This is the fixed ring of a slewing bearing under a drilling turntable. Take heights from its seat on the housing.

Sixty 32 mm balls run round it on a 635 mm circle, 35 mm up, and press at 45° from above or below with up to 60 kN each. The outer ring (638 bore, underside 12 mm up) has no room for a way in, so the balls must be loaded through this ring, past a plug with a taper pin. M20 base bolts come from below every 10° on a 565 circle and hold the whole drive; one place may stay empty. Four M12 socket screws on that circle, at 45° to the axes, fix the ring from above.

One rubber strip needs a groove in the outside for its foot, 3.6 thick and 4.1 deep, 7.5 mm up. Another wipes the top face, 60 mm up, at 608 diameter. Grease comes from the bore through M10 × 1 nipples. The housing's bore is 525. Build 500 a year.

At 60 kN a ball the track must be hard while the threads stay tough, so I use 42CrMo4: a rolled ring, turned, induction hardened at the track and ground there.

The outside is 632 mm, which leaves 3 mm to the outer ring. The M20 threads are 35 mm deep, with 10 mm of steel between them and the bore and about 9 mm between them and the track.

The loading hole is 34 mm, for a 32 mm ball, and takes the empty bolt place. Its rim can't be left under load. The track therefore falls back 0.4 mm there in one long arc that runs out about 50 mm to each side. Along the 45° contact that is 0.28 mm; I estimate that a fully loaded ball gives 0.21 mm, so balls cross the hole unloaded.

The strip's groove is 3 mm wide, which grips its 3.6 mm foot. The M12 heads are sunk 12.5 mm, below the wiped face.

CAD program (FreeCAD, mm):

```python
"""Inner ring. Its seat on the housing lies at z = 30; holes, ports and the pin are drawn from a z = 0 of their own, then placed."""

import FreeCAD as App
import Part
from FreeCAD import Vector
from math import cos, radians, sin, sqrt, tan

BORE_R = 262.5
FLOOR_Z = 30
EDGE = 1  # chamfer of machined edges
RACE_R, RACE_Z = 317.5, 65
BALL_D = 32
ARCH_R = 0.52 * BALL_D
BALL_PLAY = 0.02  # at each contact; set by the balls' size grade
RING_GAP = 3
BOLTS, BOLT_D, BOLT_THREAD, BOLT_DRILLED, BOLT_SINK_D = 36, 20, 35, 42, 22
BOLT_STEP = 360 / BOLTS
BASE_CIRCLE_R = 282.5
INNER_R, INNER_TOP, INNER_BEVEL, BORE_EDGE = RACE_R - RING_GAP / 2, 90, 5, 1.5
RING_SCREW_D = 12
RING_SCREW_SUNK = 12.5
RING_SCREW_ANGLES = (45, 135, 225, 315)
PLUG_ANGLE = 270
PLUG_HOLE_D = 34
PLUG_LEAD_IN = 1.5
PLUG_RELIEF, RELIEF_OFFSET = 0.4, 30
PIN_D, PIN_LENGTH, PIN_TAPER, PIN_SINK_D = 8, 55, 1 / 50, 11  # ISO 2339
PIN_PRESS = 0.03  # once it is driven flush
BORE_NIPPLE_ANGLES = (115, 295)
BASE_BOLT_ANGLES = [PLUG_ANGLE + k * BOLT_STEP for k in range(1, BOLTS)]  # none at the plug
WHEEL_BOTTOM = 42
STRIP_GROOVE, STRIP_GROOVE_DEPTH, STRIP_GROOVE_CORNER = 3, 6, 0.6
UPPER_GROOVE_Z = 94.5
LOWER_GROOVE_Z = WHEEL_BOTTOM - (UPPER_GROOVE_Z - INNER_TOP)
NIPPLE_D = 10
NIPPLE_PITCH = 1
NIPPLE_HEX = 3.5
NIPPLE_TAPPED = 7
NIPPLE_DRILLED = 10
NIPPLE_SPOT_D = 18
PASSAGE_D = 5
SCREWS = {6: (1, 10, 5, 6.6, 11), 10: (1.5, 16, 8, 11, 18), 12: (1.75, 18, 10, 13.5, 20), 16: (2, 24, 14, 17.5, 26),
          20: (2.5, 30, 17, 22, 33)}
POINT = 1 / tan(radians(118 / 2))  # length of a drill's point, by its radius


def polar(r, angle, z=0):
    return Vector(r * cos(radians(angle)), r * sin(radians(angle)), z)


def outline(corners):
    """A face in the XZ plane through corners (u, v)."""
    points = [Vector(u, 0, v) for u, v in corners]
    return Part.Face(Part.makePolygon(points + points[:1]))


def revolved(face):
    return face.revolve(Vector(0, 0, 0), Vector(0, 0, 1), 360)


def seal_groove(mouth, floor, z):
    low, high = z - STRIP_GROOVE / 2, z + STRIP_GROOVE / 2
    r = STRIP_GROOVE_CORNER
    mid = r * (1 - sqrt(0.5))
    a, b = Vector(mouth, 0, low), Vector(floor + r, 0, low)
    c, d = Vector(floor, 0, low + r), Vector(floor, 0, high - r)
    e, f = Vector(floor + r, 0, high), Vector(mouth, 0, high)
    curves = [Part.LineSegment(a, b), Part.Arc(b, Vector(floor + mid, 0, low + mid), c),
              Part.LineSegment(c, d), Part.Arc(d, Vector(floor + mid, 0, high - mid), e),
              Part.LineSegment(e, f), Part.LineSegment(f, a)]
    return Part.Face(Part.Wire([curve.toShape() for curve in curves]))


def tapped_hole(d, thread, drilled, sink):
    """A blind tapped hole from z = 0 down, with its countersink and the drill's point."""
    r, core, mouth = d / 2, round(d - SCREWS[d][0], 1) / 2, sink / 2
    return revolved(outline([(0, 0), (mouth, 0), (r, r - mouth), (r, -thread), (core, -thread), (core, -drilled),
                             (0, -drilled - core * POINT)]))


def recess(d, depth, lead_in):
    """A flat-bottomed bore from z = 0 down, chamfered at its mouth."""
    return revolved(outline([(0, 0), (d / 2 + lead_in, 0), (d / 2, -lead_in), (d / 2, -depth), (0, -depth)]))


def grease_port(depth):
    """A nipple's spot face at z = 0, its thread, and the passage behind it."""
    r, core, spot, way = NIPPLE_D / 2, (NIPPLE_D - NIPPLE_PITCH) / 2, NIPPLE_SPOT_D / 2, PASSAGE_D / 2
    return revolved(outline([(0, NIPPLE_HEX), (spot, NIPPLE_HEX), (spot, 0), (r, 0), (r, -NIPPLE_TAPPED), (core, -NIPPLE_TAPPED),
                             (core, -NIPPLE_DRILLED), (way, -NIPPLE_DRILLED - (core - way) * POINT),
                             (way, -depth), (0, -depth - way * POINT)]))


def raceway():
    """The section of the ball track: four arcs, each struck from beyond the ball's centre."""
    offset = (ARCH_R - BALL_D / 2 - BALL_PLAY) / sqrt(2)
    apex, touch = sqrt(ARCH_R**2 - offset**2) - offset, BALL_D / 2 + BALL_PLAY

    def point(r, angle):
        return Vector(RACE_R + r * cos(radians(angle)), 0, RACE_Z + r * sin(radians(angle)))

    arcs = [Part.Arc(point(apex, a), point(touch, a + 45), point(apex, a + 90)).toShape() for a in range(0, 360, 90)]
    return Part.Face(Part.Wire(arcs))


def relieved_track():
    """The ball track where it runs over the plug."""
    section = raceway().translated(Vector(RELIEF_OFFSET - PLUG_RELIEF, 0, 0))
    return revolved(section).translated(RELIEF_CENTRE)


def pin_radius(z, under=0):
    """Of the taper pin, or of a seat so much under its size; z = 0 is the inner ring's top."""
    return (PIN_D - under + (PIN_LENGTH + z) * PIN_TAPER) / 2


def pin_seat():
    return Part.makeCone(pin_radius(-PIN_LENGTH, PIN_PRESS), pin_radius(0, PIN_PRESS), PIN_LENGTH,
                         Vector(0, 0, -PIN_LENGTH))


def facing_centre(r, angle, z):
    """A place on a bore, with z pointing to the slewing axis."""
    turn = App.Rotation(Vector(0, 0, -1), polar(1, angle - 90), polar(-1, angle), "ZXY")
    return App.Placement(polar(r, angle, z), turn)


BORE_NIPPLES = [facing_centre(sqrt(BORE_R**2 - (NIPPLE_SPOT_D / 2 + EDGE)**2), a, RACE_Z) for a in BORE_NIPPLE_ANGLES]
PIN_PLACE = polar(BASE_CIRCLE_R, PLUG_ANGLE, INNER_TOP)
RELIEF_CENTRE = polar(-RELIEF_OFFSET, PLUG_ANGLE)

_, _, _, clear, well = SCREWS[RING_SCREW_D]
ring = revolved(outline([(BORE_R + EDGE / 2, FLOOR_Z), (INNER_R - EDGE / 2, FLOOR_Z), (INNER_R, FLOOR_Z + EDGE / 2), (INNER_R, INNER_TOP - INNER_BEVEL),
                         (INNER_R - INNER_BEVEL, INNER_TOP), (BORE_R + BORE_EDGE, INNER_TOP), (BORE_R, INNER_TOP - BORE_EDGE),
                         (BORE_R, FLOOR_Z + EDGE / 2)]))
# The track's seam lies at the plug, where the relief cuts it away
ring = ring.cut(revolved(raceway()).rotated(Vector(0, 0, 0), Vector(0, 0, 1), PLUG_ANGLE))
ring = ring.cut(relieved_track())
ring = ring.cut(revolved(seal_groove(INNER_R, INNER_R - STRIP_GROOVE_DEPTH, LOWER_GROOVE_Z)))

# Mounting threads from below
thread = tapped_hole(BOLT_D, BOLT_THREAD, BOLT_DRILLED, BOLT_SINK_D)
upturned = App.Rotation(Vector(1, 0, 0), 180)
ring = ring.cut([thread.transformed(App.Placement(polar(BASE_CIRCLE_R, a, FLOOR_Z), upturned).toMatrix())
                 for a in BASE_BOLT_ANGLES])
for a in RING_SCREW_ANGLES:
    ring = ring.cut(Part.makeCylinder(clear / 2, INNER_TOP, polar(BASE_CIRCLE_R, a)))
    ring = ring.cut(Part.makeCylinder(well / 2, RING_SCREW_SUNK, polar(BASE_CIRCLE_R, a, INNER_TOP - RING_SCREW_SUNK)))

# Loading hole, and the seat of the pin that locks its plug
plug_hole = recess(PLUG_HOLE_D, RACE_R - BORE_R + EDGE, PLUG_LEAD_IN + EDGE)
ring = ring.cut(plug_hole.transformed(facing_centre(BORE_R - EDGE, PLUG_ANGLE, RACE_Z).toMatrix()))
ring = ring.cut(Part.makeCylinder(PIN_D / 2, INNER_TOP, polar(BASE_CIRCLE_R, PLUG_ANGLE)))
ring = ring.cut(Part.makeCone(0, PIN_SINK_D / 2, PIN_SINK_D / 2, PIN_PLACE - Vector(0, 0, PIN_SINK_D / 2)))
ring = ring.cut(pin_seat().translated(PIN_PLACE))

port = grease_port(RACE_R - BORE_R)
for place in BORE_NIPPLES:
    ring = ring.cut(port.transformed(place.toMatrix()))

result = ring
Part.show(result)
```
